A transistor chip in a power module gets its control signal through one fine wire from a resistor chip. That wire is your part: four per module, 200,000 a year.

Take the centre of the transistor's gate pad as zero. The pad is 1.8 mm square. The resistor's top is 2.5 mm square, centred 12 mm away at the same height. On the way the wire crosses the transistor's edge, 2.5 mm from zero, and then a copper track from 5 to 9 mm, 0.4 mm below the pads.

The chip's edge can be 1,700 V away from the wire's potential. Keep at least 1.2 mm from it, in silicone gel. The current is only short pulses of a few amps. Both ends are welded ultrasonically, without heat.

The high-voltage chip edge sets the shape, since the pulses need little section. I use soft aluminium wire of 0.3 mm, which bonds to the pads without heat and is looped by the bonder from its spool.

Each foot is 1 mm long, so it lies inside the 1.8 mm gate pad with 0.4 mm to spare at each end.

From the foot the wire climbs steeply, 2.07 mm in a run of 1.8 mm, because the chip's edge is only 2 mm from the end of the foot. The nearest point of the wire then passes 1.4 mm from that edge. The loop runs level at 2.2 mm above the pads and crosses the copper track with more than 2 mm to spare. Bends of 0.8 mm radius keep the wire from kinking.

The model, in CadQuery:

```python
"""Gate wire. The brief's zero, the centre of the gate pad, is at y = -9, z = 0.3; the resistor lies towards -Y."""

import cadquery as cq

GATE_TRACK_Y = (-23, -19)
CHIP_T = 0.3
IGBT_Y = -6.5
RESISTOR_Y = sum(GATE_TRACK_Y) / 2
GATE_PAD_Y = -2.5
BOND_SINK, LOOP_RUN, LOOP_R = 0.02, 1.8, 0.8
CONTROL_BOND_Y = IGBT_Y + GATE_PAD_Y
GATE_WIRE = dict(d=0.3, foot=1, loop=2.5, bonds=[(RESISTOR_Y, CHIP_T), (CONTROL_BOND_Y, CHIP_T)])


def wire_path(wire):
    """Middle line in y, z: a flat foot at each bond and a loop from one to the next."""
    path = []
    for y, z in wire["bonds"]:
        heel, toe, low = y - wire["foot"] / 2, y + wire["foot"] / 2, z + wire["d"] / 2 - BOND_SINK
        path += [(heel - LOOP_RUN, wire["loop"]), (heel, low), (toe, low), (toe + LOOP_RUN, wire["loop"])]
    return path[1:-1]


wire = GATE_WIRE

path = wire_path(wire)
middle = cq.Wire.makePolygon([cq.Vector(0, y, z) for y, z in path]).fillet(LOOP_R)
loop = cq.Workplane("XZ", origin=(0, *path[0])).circle(wire["d"] / 2).sweep(middle)

result = loop
```
